The tank of a hand-carried wet and dry vacuum; a motor head closes it. Origin on the ground under the motor axis, z up, front at −y, mm.
1. Holds 11.4 L. Stands steadily on a floor.
2. Rim at z = 195: half width 107 at y = −8, ends at y = −181 and 180. The head's groove runs 1.5 to 6.1 outside that line, 5.7 deep, with a 4 mm sponge strip to squeeze to 2.7.
3. On each side a sprung crossbar of the head hooks on, centred at y = −8: inner face at x = ±116.6, upper edge at z = 173.3, 54 clear between its legs. Each pulls up to 225 N.
4. A 37 mm hose port enters the front at z = 154, with a 4 mm key on top. Its barbs catch at y = −177. A 46 mm gasket seals outside.
5. Suction to 14 kPa; cold water; knocks.
6. 200,000 a year.

Suction sets the shape. I injection-mould the tank in PP, because the rim and catches need accuracy that blow moulding can't give.

- Sides and floor are 3 mm. The sides bow outward and carry twelve flutes, 4 mm deep.
- The floor arches up 9 mm in the middle, with six ribs beneath, and leaves a foot all round to stand on.
- The rim carries a tongue 3.2 mm wide and 3 mm high, with 0.7 mm of play each side in the groove. Its bevels find the groove and sink into the sponge.
- Each catch reaches x = 120, so it laps the crossbar by 3.4 mm. Its underside is at z = 174, which leaves 0.7 mm to click home. It is 48 mm wide, hollow and ribbed, with a ramp above.
- The port hole is 37.2 mm with a keyway. A flat 46 mm seat round it lets the gasket seal on a curved wall.

The sides fall straight from the rim with 1° of draft. A step of 4.5 mm below the catches and the port, with 2° of draft under it, would leave 10.7 L, 6 % short. Without it the room inside measures 631 cm² at the rim and 600 cm² at the floor, 192 mm lower: 11.82 L. The arch takes 0.16 L, the flutes 0.14 L and the rounded bottom edge 0.02 L, which leaves 11.5 L. A stepped tank 15 mm taller would hold as much, but its rim, catches and port would miss the heights in points 2 to 4.

The step would also have stiffened the sides. In its place ten of the flutes rise to 127 mm, past the middle of the wall. I have no sum for that exchange, so a sample must be drawn down to 14 kPa before the tank is released.

The model, in CadQuery:

```python
"""Tank."""

import math
import cadquery as cq

WALL = 2.5
THIN = 2
DRAFT, SLIGHT = 1, 0.6  # as a rule; on ribs and in bores
RIM, HALF_W, WAIST_Y = 195, 107, -8
PLAN = {-1: [(315, 30.5), (21, 82), (None, 90)], 1: [(500, 15), (110, 45), (22, 82), (None, 90)]}  # waist to front, to rear: radius, last heading
BOTTOM_R = 14
TANK_WALL = 3  # sides and floor, thicker than the other mouldings so that suction doesn't cave them in
ARCH, ARCH_R, ARCH_RIBS, ARCH_PITCH = 9, (320, 1170), 6, 36  # the floor's rise, its radii across and along, its ribs
SPRUE_D, SPRUE_DRAFT, SPRUE_Z, SPRUE_DRILL = 4.4, 2, 5, 6  # the sprue is drilled back, well clear of the ground
FLUTES = [(-1, 90, 38), (-1, 24.5, 127), (-1, 11.5, 127), (1, 0, 127), (1, 7.5, 127), (1, 24.5, 127), (1, 90, 38)]  # end, heading, height
FLUTE_W, FLUTE_DEPTH, FLUTE_FLARE = 21, 4, 2
FLANGE, FLANGE_H = 8, 9
TONGUE = (2.2, 5.4)
TONGUE_H = 3
TONGUE_LAND = 1
TONGUE_BEVEL = 30
CATCH_X, CATCH_Z, CATCH_W, CATCH_LAND = 120, 174, 48, 4
PORT_Y = -181.5
PORT_Z = 154
PORT_D = 37
PORT_KEY = 4
GASKET = (39.5, 46)
GASKET_SET = 1.8
GASKET_Z = 0.8


def tan(angle):
    return math.tan(math.radians(angle))


def polar(r, angle, z=0):
    return cq.Vector(r * math.cos(math.radians(angle)), r * math.sin(math.radians(angle)), z)


def post(d, z0, z1, draft=SLIGHT, at=(0, 0)):
    """A drafted round: d across at z0, wider toward z1."""
    x, y = at
    h = abs(z1 - z0)
    cone = cq.Solid.makeCone(d / 2, d / 2 + h * tan(draft), h, cq.Vector(x, y, z0), cq.Vector(0, 0, 1 if z1 > z0 else -1))
    return cq.Workplane(obj=cone)


def block(w, l, z0, z1, draft=SLIGHT, at=(0, 0)):
    """A drafted box: w x l at z0, wider toward z1."""
    x, y = at
    grow = 2 * abs(z1 - z0) * tan(draft)
    return (
        cq.Workplane("XY", origin=(x, y, z0))
        .rect(w, l)
        .workplane(offset=z1 - z0)
        .rect(w + grow, l + grow)
        .loft(ruled=True)
    )


def plan_arcs(end):
    """Centre, radius and headings of each arc from the waist to one end."""
    at, start = cq.Vector(HALF_W, WAIST_Y, 0), 0
    for r, stop in PLAN[end]:
        r = r or at.x / math.cos(math.radians(start))
        centre = at - polar(r, end * start)
        yield centre, r, start, stop
        at, start = centre + polar(r, end * stop), stop


def plan(grow):
    """The tank's outline at the rim, grown outward."""
    front, rear = ([[c + polar(r + grow, end * t) for t in (a, (a + b) / 2, b)] for c, r, a, b in plan_arcs(end)] for end in (-1, 1))
    right = [arc[::-1] for arc in front[::-1]] + rear
    left = [[cq.Vector(-p.x, p.y, 0) for p in arc[::-1]] for arc in right[::-1]]
    return cq.Wire.assembleEdges([cq.Edge.makeThreePointArc(*arc) for arc in right + left])


def tub(z0, grow0, z1, grow1):
    wires = [plan(grow).moved(cq.Location(cq.Vector(0, 0, z))) for z, grow in ((z0, grow0), (z1, grow1))]
    return cq.Workplane(obj=cq.Solid.makeLoft(wires, True))


def hoop(span, z0, z1, draft=DRAFT):
    """A drafted rib along the rim, rooted at z0."""
    lean = abs(z1 - z0) * tan(draft)
    return tub(z0, span[1], z1, span[1] - lean).cut(tub(z0, span[0], z1, span[0] + lean))


def arch(lift):
    """The hollow under the floor, which leaves a foot all round."""
    across, along = ARCH_R
    half = math.sqrt((across + lift) ** 2 - (across - 3 * ARCH) ** 2)
    return (
        cq.Workplane("XZ")
        .moveTo(-half, -2 * ARCH)
        .threePointArc((0, ARCH + lift), (half, -2 * ARCH))
        .close()
        .revolve(20, (0, ARCH - along, 0), (1, ARCH - along, 0))
        .rotate((0, 0, ARCH - along), (1, 0, ARCH - along), -10)
    )


def tank_skin(inset):
    """The tank's outside, or with an inset the room in it."""
    low = -RIM * tan(DRAFT)  # straight from the rim: a step would cost volume
    skin = tub(inset, low + inset * tan(DRAFT) - inset, RIM, -inset).clean()
    skin = skin.edges("<Z").fillet(BOTTOM_R - inset)
    for end, heading, high in FLUTES:
        centre, r = next((c, r) for c, r, a, b in plan_arcs(end) if heading <= b)
        foot, out = centre + polar(r + low - FLUTE_DEPTH - inset, end * heading), polar(1, end * heading, -tan(DRAFT))
        w, top = FLUTE_W / 2 + inset, high - FLUTE_W / 2
        flare = w + top * tan(FLUTE_FLARE)
        for s in (1, -1) if heading < 90 else (1,):
            way = cq.Vector(s * out.x, out.y, out.z)
            flute = (
                cq.Workplane(cq.Plane(origin=(s * foot.x, foot.y, 0), xDir=(-way.y, way.x, 0), normal=way.toTuple()))
                .moveTo(-flare, -1)
                .lineTo(-w, top)
                .tangentArcPoint((w, top), relative=False)
                .lineTo(flare, -1)
                .close()
                .extrude(10)
            )
            skin = skin.cut(flute)
    return skin.cut(arch(inset))


def catch():
    """The hollow, ribbed ramp under the flange on the +x side."""
    def side(inset, low):
        x, tip = HALF_W + FLANGE - 1 - inset, CATCH_X - inset
        points = [(HALF_W - 2, low), (tip - 0.1, low), (tip, CATCH_Z + CATCH_LAND - inset / 2),
                  (x, RIM - FLANGE_H + 2 - inset / 2), (x, RIM - 1 - inset), (HALF_W - 2, RIM - 1 - inset)]
        return cq.Workplane("XZ", origin=(0, CATCH_W, 0)).polyline(points).close().extrude(2 * CATCH_W)

    ramp = side(0, CATCH_Z).intersect(block(100, CATCH_W, CATCH_Z - 1, RIM, DRAFT, (HALF_W, 0)))
    hollow = side(THIN, CATCH_Z - 1)
    pitch = (CATCH_W - THIN) / 4
    for k in range(4):
        ramp = ramp.cut(hollow.intersect(block(100, pitch - THIN, RIM, CATCH_Z - 2, at=(HALF_W, (k - 1.5) * pitch))))
    return ramp


def port_hole():
    port = cq.Workplane("XZ", origin=(0, PORT_Y, PORT_Z))
    keyway = port.center(0, PORT_D / 2).rect(PORT_KEY + 0.4, 2.8).extrude(-5)
    return cq.Workplane("XZ", origin=(0, PORT_Y, PORT_Z)).circle(PORT_D / 2 + 0.1).extrude(-5).union(keyway)


def gasket_seat(end):
    seat = post(GASKET[1], GASKET_Z - GASKET_SET, end, DRAFT)
    return seat.rotate((0, 0, 0), (1, 0, 0), 90).translate((0, PORT_Y, PORT_Z))


def make_tank():
    tank = tank_skin(0)

    point = cq.Solid.makeCone(SPRUE_DRILL / 2, 0, SPRUE_DRILL / 2 / tan(59), cq.Vector(0, WAIST_Y, SPRUE_Z), cq.Vector(0, 0, 1))
    tank = tank.union(post(SPRUE_D, SPRUE_Z, ARCH + 1, SPRUE_DRAFT, (0, WAIST_Y)).cut(cq.Workplane(obj=point)))

    flange = tub(RIM - FLANGE_H, FLANGE, RIM, FLANGE - 0.2)
    tank = tank.union(flange.cut(hoop((-1, FLANGE - WALL + 0.2), RIM - FLANGE_H, RIM - WALL)))

    # the tongue's bevels find the groove and sink into the seal
    tank = tank.union(hoop(TONGUE, RIM, RIM + TONGUE_LAND, 0))
    tank = tank.union(hoop(TONGUE, RIM + TONGUE_LAND, RIM + TONGUE_H, TONGUE_BEVEL))

    for k in range(ARCH_RIBS):
        y = (k - (ARCH_RIBS - 1) / 2) * ARCH_PITCH
        tank = tank.union(block(2 * HALF_W, THIN, 1, ARCH + 1, at=(0, y)).intersect(arch(1)))

    for turn in (0, 180):
        tank = tank.union(catch().rotate((0, 0, 0), (0, 0, 1), turn).translate((0, WAIST_Y, 0)))

    tank = tank.union(gasket_seat(-3)).cut(gasket_seat(3))  # a flat seat for the gasket
    return tank.cut(tank_skin(TANK_WALL)).cut(port_hole())


result = make_tank()
```
